The operator of a label applicator works from a small box at chest height, which holds a stop button and a display panel. This part is the box's front and sides.

Datum: the middle of the front face, x along its length.

- Back plate: 146.6 x 90.6 mm and 6.35 mm thick, its front side 61.5 mm behind the face. M3 threads in both long edges at x ±50, 64.7 mm behind the face.
- Stop button at x +44: 22.3 mm hole, 40 mm head, 45 mm deep behind the face.
- Panel at x −26: 68 x 68 mm opening, 72 mm square bezel, 28 mm deep.
- A palm may strike the button with 100 N.
- Dry hall, damp wiping.
- 60 a year.

Five sides around a screwed back suit one folded blank. I use 1.52 mm 5052-H32, which bends without cracking at a 1.6 mm inside radius, and anodise it.

The outside is 150 x 94 x 70 mm. That leaves 0.2 mm around the back plate and lets the walls reach 2 mm past it. The button has 16 mm behind it for its lead.

The 100 N strike is the only real load. As a strip across the 88 mm flat, with 42 mm of metal left beside the hole, the face sees 2200 N mm / 16 mm³ = 137 MPa. The alloy yields at about 190 MPa, and the folded edges help further.

The short walls are bent first and the long ones last. The corners stay unwelded with 0.2 mm gaps between the walls, and an open 3 mm notch at the front where two folds meet. Four 3.4 mm holes in the long walls take the back's screws.

The part in CadQuery (millimetres):

```python
"""Console."""

import math
import cadquery as cq

CLEAR = {3: 3.4, 4: 4.5, 5: 5.5, 6: 6.6, 8: 9, 10: 11}
SKIN, SKIN_R, SKIN_GAP = 1.52, 1.6, 0.2
PANEL_CUT = (68, 68)
STOP_HOLE = 22.3
CONSOLE = (150, 94, 70)
BACK_T = 6.35
BACK_Z = 61.5
BACK_SCREWS = 100
STOP_AT = 44
PANEL_AT = -26


def fold_section(plane, radius, thickness):
    """A right-angled fold that starts at the origin, runs along x and turns up along y."""
    outer, s = radius + thickness, math.sqrt(0.5)
    return (
        cq.Workplane(plane)
        .moveTo(0, 0)
        .threePointArc((outer * s, outer * (1 - s)), (outer, outer))
        .lineTo(radius, outer)
        .threePointArc((radius * s, outer - radius * s), (0, thickness))
        .close()
    )


CONSOLE_FLAT = [side - 2 * (SKIN + SKIN_R) for side in CONSOLE[:2]]


def console_face():
    panel = (
        cq.Workplane("XY")
        .box(*PANEL_CUT, 4 * SKIN)
        .edges("|Z")
        .fillet(1)
        .translate((PANEL_AT, 0, 0))
    )
    stop = cq.Workplane("XY").center(STOP_AT, 0).circle(STOP_HOLE / 2).extrude(2 * SKIN, both=True)
    return (
        cq.Workplane("XY")
        .box(*CONSOLE_FLAT, SKIN, centered=(True, True, False))
        .cut(panel)
        .cut(stop)
    )


def console_wall(length, distance, over):
    """A wall along x with its fold, which starts at a distance along y; the sheet runs over the fold at both ends."""
    plane = cq.Plane(origin=(0, distance, 0), xDir=(0, 1, 0), normal=(1, 0, 0))
    fold = fold_section(plane, SKIN_R, SKIN).extrude(length / 2, both=True)
    sheet = (
        cq.Workplane("XY")
        .box(length + 2 * over, SKIN, CONSOLE[2] - SKIN - SKIN_R, centered=(True, False, False))
        .translate((0, distance + SKIN_R, SKIN + SKIN_R))
    )
    return fold.union(sheet)


# the long walls lap the short ones
long_wall = console_wall(CONSOLE_FLAT[0], CONSOLE_FLAT[1] / 2, SKIN + SKIN_R)
short_wall = console_wall(CONSOLE_FLAT[1], CONSOLE_FLAT[0] / 2, SKIN_R - SKIN_GAP)

back_screws = (
    cq.Workplane("XZ")
    .pushPoints([(k * BACK_SCREWS / 2, BACK_Z + BACK_T / 2) for k in (-1, 1)])
    .circle(CLEAR[3] / 2)
    .extrude(CONSOLE[1], both=True)
)

box = console_face()
for wall, angle in ((long_wall, 0), (short_wall, 90), (long_wall, 180), (short_wall, 270)):
    box = box.union(wall.rotate((0, 0, 0), (0, 0, 1), angle))

result = box.cut(back_screws)
```
